Inside a pipe wrench, a sliding shank must be kept centred while it rocks ±3°. I need the sprung guide that does it. Origin: the rocking centre; y up, x rearward, z sideways; mm.

- Shank: x ±11, z ±6, slides along y, enters from above. Its front and rear edges are threaded and rounded to 22 diameter about the y axis, so its corners lie at x = ±9.2.
- Nut below: its top reaches y = 8.3 when tilted.
- Channel: x -13 to 12.7, z ±6.7. Recesses: front to x = -15.2 for y 16 to 31.5, ending under a lip at x = -13.8; rear to 14.7 for y 0 to 25; +z side to 7.3 for y 0 to 21. Above y = 35 the front wall slopes away.
- A coil, 4.6 inside diameter, pushes forward with 17 N at y = 14.6. Give it a seat that the shank can slide past.

Push the shank off the front wall with 7 N near y = 30. The guide must stay put with the shank out. It runs oiled, among grit. 20,000 yearly.

One strip of 0.6 mm spring steel does all three jobs: front spring, coil seat and guide. At this volume a progressive die can lance, emboss and bend it in one pass.

It is a U round the shank, with 0.15 mm of play at front and rear. The strap crosses in the +z recess. Its bends have a 2.4 mm inner radius, so that hard strip does not crack.

A tongue lanced from the front plate leans out 10.5° and presses at y = 30. That is its fitted shape, as drawn: the die must set the tip 1.8 mm further out, or it only touches the recess and does not press. It tapers from 5 mm wide to 2.6 to even out the stress. At rest that is 7 × 19 / (5 × 0.6² / 6) = 440 MPa. I estimate 950 MPa at full forward rock, to be tested.

The tongue's tip catches under the lip, and a 0.7 mm pip on the rear pad stands in the coil, so the guide stays put without the shank. Both upper ends flare outward to lead the shank in.

CAD program (OpenSCAD, mm):

```openscad
// Sheet spring. A plate on the shank's front edge with a sprung tongue, and a strap that reaches round to the coil's pad.
//
// The lip over the tongue's tip and the pip in the coil keep it in the handle, also while hook and nut are out.

$fn = 96;
EPS = 0.01;

THREAD_D = 22;
SHANK_T = 12;
STRIP_T = 0.6;
STRIP_R = 2.4;
STRIP_PLAY = 0.15;
GUIDE_X = THREAD_D / 2 + STRIP_PLAY;
GUIDE_TOP = SHANK_T / 2 + 0.3;
GUIDE_BOTTOM = -4.5;
PLATE_FROM = 9;
PLATE_TO = 35.5;
PLATE_R = 1;
STRAP_TO = 20;
FLARE_ANGLE = 30;  // lead-in for the shank on plate and pad
FLARE_L = 3;
TONGUE_W = 5;  // lanced, and tapered for an even stress
TONGUE_TIP_W = 2.6;
TONGUE_ROOT = 11.2;
TONGUE_L = 19.3;
TONGUE_R = 5;
TONGUE_CUT = 0.05;
TONGUE_NECK = 2;  // it is parallel through its bend
TONGUE_ANGLE = 10.5;  // as fitted; when free, the tip stands 1.8 mm further out
TONGUE_Z = (GUIDE_TOP - STRIP_R + GUIDE_BOTTOM) / 2;
PIP_D = 3;  // on the pad, inside the coil
PIP_H = 0.7;
COIL_AT = 14.6;

outer = GUIDE_X + STRIP_T;
top = GUIDE_TOP - STRIP_R;

// Extrudes a side view, drawn along y and z, across the whole spring.
module across() {
    rotate([90, 0, 90])
        linear_extrude(2 * THREAD_D, center = true)
            children();
}

// The tapered tongue, or its opening with a gap all round, along and across the plate.
module tongue_outline(gap, root = TONGUE_ROOT) {
    half = [
        [root, TONGUE_W / 2 + gap],
        [TONGUE_ROOT + TONGUE_NECK, TONGUE_W / 2 + gap],
        [TONGUE_ROOT + TONGUE_L + gap, TONGUE_TIP_W / 2 + gap]
    ];
    polygon([
        for (p = half) [p[0], TONGUE_Z - p[1]],
        for (i = [2:-1:0]) [half[i][0], TONGUE_Z + half[i][1]]
    ]);
}

// A piece of strip that leaves the plate (side -1) or the pad (side 1) at y = start and bends away from the shank.
// Its root reaches EPS into the sheet.
module leaf(side, start, radius, angle, length, width) {
    straight = length - (radius + STRIP_T / 2) * angle * PI / 180;
    inside = radius + STRIP_T;
    steps = ceil(angle * $fn / 360);

    // The point on radius r of the bend, or further along the straight end.
    function at(r, turn, along = 0) = [
        side * (outer + radius - r * cos(turn) + along * sin(turn)),
        start + r * sin(turn) + along * cos(turn)
    ];

    translate([0, 0, TONGUE_Z])
        linear_extrude(width, center = true)
            polygon([
                at(inside, 0, -EPS),
                for (i = [0:steps]) at(inside, angle * i / steps),
                at(inside, angle, straight),
                at(radius, angle, straight),
                for (i = [steps:-1:0]) at(radius, angle * i / steps),
                at(radius, 0, -EPS)
            ]);
}

// The section of a block as wide as the strap, with its corners on the +z side rounded.
module arch(x, radius, bottom = GUIDE_BOTTOM) {
    hull() {
        translate([-x, bottom])
            square([2 * x, top - bottom]);
        for (side = [-1, 1])
            translate([side * (x - radius), top])
                circle(radius);
    }
}

// Rounds the lower front corner of plate and pad.
module corner_cut() {
    across()
        difference() {
            translate([PLATE_FROM - EPS, GUIDE_BOTTOM - EPS])
                square(PLATE_R + EPS);
            translate([PLATE_FROM + PLATE_R, GUIDE_BOTTOM + PLATE_R])
                circle(PLATE_R);
        }
}

// The pip's cone, with its base at x; it runs on for EPS below the base.
module pip(x) {
    translate([x - EPS, COIL_AT, 0])
        rotate([0, 90, 0])
            cylinder(h = PIP_H + EPS, r1 = PIP_D / 2 + PIP_H + EPS, r2 = PIP_D / 2);
}

module tongue() {
    intersection() {
        leaf(-1, TONGUE_ROOT, TONGUE_R, TONGUE_ANGLE, TONGUE_L, 2 * TONGUE_W);
        across() tongue_outline(0, TONGUE_ROOT - EPS);
    }
}

// Strap and pad
module strap() {
    difference() {
        translate([0, STRAP_TO, 0])
            rotate([90, 0, 0])
                linear_extrude(STRAP_TO - PLATE_FROM)
                    difference() {
                        arch(outer, STRIP_R + STRIP_T);
                        arch(GUIDE_X, STRIP_R, GUIDE_BOTTOM - EPS);
                        // Leaves EPS of the strap inside the plate
                        translate([-outer - EPS, GUIDE_BOTTOM - EPS])
                            square([outer + EPS, top - GUIDE_BOTTOM]);
                    }
        corner_cut();
    }
}

module plate() {
    difference() {
        translate([-outer, PLATE_FROM, GUIDE_BOTTOM])
            cube([STRIP_T, PLATE_TO - PLATE_FROM, top - GUIDE_BOTTOM]);
        corner_cut();
        across() tongue_outline(TONGUE_CUT);
    }
}

difference() {
    union() {
        plate();
        strap();
        tongue();

        // Flared upper ends, and the embossed pip
        for (end = [[-1, PLATE_TO], [1, STRAP_TO]])
            leaf(end[0], end[1], STRIP_R, FLARE_ANGLE, FLARE_L, top - GUIDE_BOTTOM);
        pip(outer);
    }
    pip(GUIDE_X);
}
```
